- Sits between a cam lobe and a valve stem, holds a bought hydraulic lash element and takes the cam's side push.
- Datum: the top of the closed bucket; depths run down from it.
- Cam: base circle 26 mm, lift 8.5 mm. The contact wanders 15.7 mm to front and rear; the lobe's edge lies up to 6.5 mm off the axis.
- Head bore 35 H7, with its floor at 38 mm.
- An oil gallery opens into the front of the bore from 18 to 25 mm. Oil must reach the element throughout the stroke.
- Element: 10 mm long, standing on the stem tip at 13 mm. Its rim, 31.09 mm in diameter, is a press fit at 18.5 to 21 mm; oil enters above the rim.
- Worst load 1.4 kN, at 2,500 strokes a minute.
- 600,000 a year.

The cam slides on this piece, so it needs a hard skin over a tough core: 16MnCr5, extruded backward into a cup, case-hardened and ground.

The furthest contact point is √(15.7² + 6.5²) = 17.0 mm from the axis. A 34.95 mm outside with a 0.3 mm edge leaves 17.17 mm of flat crown, just enough, and 0.05 mm of play in the bore. The element leaves 3 mm for the crown. The 31 mm bore grips its rim and leaves walls of nearly 2 mm.

I make the cup as long as the bore allows, for guidance: 28 mm, which at full lift stops 1.5 mm above the floor.

An oil groove 0.5 mm deep runs round the outside from 15 to 22 mm. Pushed down 8.5 mm it still overlaps the gallery's opening by about 1.5 mm. A 2 mm hole at 16.5 mm leads from it to the room above the element's rim.

The model, in CadQuery:

```python
"""Bucket, closed. Heights run up from the head's deck: the brief's datum, the bucket's top, lies at z = 104, and the cam's axis at 130."""

import cadquery as cq

RAIL = 130
VALVE_LOBE_BASE = 26  # radius of base circle
BUCKET_D = 35
BUCKET_H = 28
BUCKET_ID = 31
BUCKET_CROWN = 3
BUCKET_PLAY = 0.05
BUCKET_TOP = RAIL - VALVE_LOBE_BASE

BUCKET_GROOVE, BUCKET_OIL_Z = (82, 89, 0.5), 87.5

r, foot = (BUCKET_D - BUCKET_PLAY) / 2, BUCKET_TOP - BUCKET_H

cup = (
    cq.Workplane("XZ")
    .polyline([
        (BUCKET_ID / 2, foot),
        (r - 0.5, foot),
        (r, foot + 0.5),
        (r, BUCKET_TOP - 0.3),
        (r - 0.3, BUCKET_TOP),
        (0, BUCKET_TOP),
        (0, BUCKET_TOP - BUCKET_CROWN),
        (BUCKET_ID / 2 - 1, BUCKET_TOP - BUCKET_CROWN),
        (BUCKET_ID / 2, BUCKET_TOP - BUCKET_CROWN - 1),
    ])
    .close()
    .revolve(360, (0, 0, 0), (0, 1, 0))
)

groove = (
    cq.Workplane("XY", origin=(0, 0, BUCKET_GROOVE[0]))
    .circle(BUCKET_D / 2)
    .circle(r - BUCKET_GROOVE[2])
    .extrude(BUCKET_GROOVE[1] - BUCKET_GROOVE[0])
)
oil_hole = cq.Workplane("XZ", origin=(0, 0, BUCKET_OIL_Z)).circle(1).extrude(r)

result = cup.cut(groove).cut(oil_hole)
```
